- Gives a small walking robot its grip on smooth indoor floors, and protects them from a metal leg.
- The leg is an aluminium tube, 12.7 mm outside with a 0.85 mm wall, cut square. A screw head stands on it 68.7 mm above its lower end; below that it is free.
- The foot has to stay on while it is dragged and lifted, and come off by hand for replacement.
- Each carries up to 11 N. The leg is nearly upright in walking, and leans about 40° when the robot rests.
- Neighbouring feet stay more than 40 mm apart in walking.
- 1,800 a year.

The foot needs friction, some give and a grip on the tube, and one rubber cap provides all three. It is compression moulded in nitrile rubber. The mould parts at the rim, and the cap is blown off its core pin, so the bore needs no draft.

The bore is 12.2 mm, 0.5 mm under the tube. That stretches the rubber by 4 % over 43 mm of length, which holds it without glue and still lets it be pulled off. A 0.4 mm chamfer at the mouth starts it on the tube.

The outside is 15.4 mm, so the wall is 1.6 mm. The bottom edge has a 5 mm radius, because the leg rests at about 40° and would otherwise stand on a sharp rim. I make the sole 5 mm thick as well. The tube's square end then stops where the rounding begins, and the wall isn't thinned beside that hard edge.

CAD program (CadQuery, mm):

```python
"""Foot. A rubber cap; its sole is at z = 0. The bore grips the tube."""

import cadquery as cq

TUBE_D = 12.7
LEAD_IN = 0.4
FOOT_D, FOOT_L, FOOT_R = 15.4, 48, 5
FOOT_SOLE = FOOT_R  # the tube ends above the rounded tip, so the wall is nowhere thinned
FOOT_GRIP = 0.5  # the bore is so much under the tube

foot = (
    cq.Workplane("XY")
    .circle(FOOT_D / 2)
    .extrude(FOOT_L)
    .faces("<Z")
    .edges()
    .fillet(FOOT_R)
    .faces(">Z")
    .workplane()
    .hole(TUBE_D - FOOT_GRIP, FOOT_L - FOOT_SOLE)
    .faces(">Z")
    .edges(cq.selectors.RadiusNthSelector(0))
    .chamfer(LEAD_IN)
)

result = foot
```
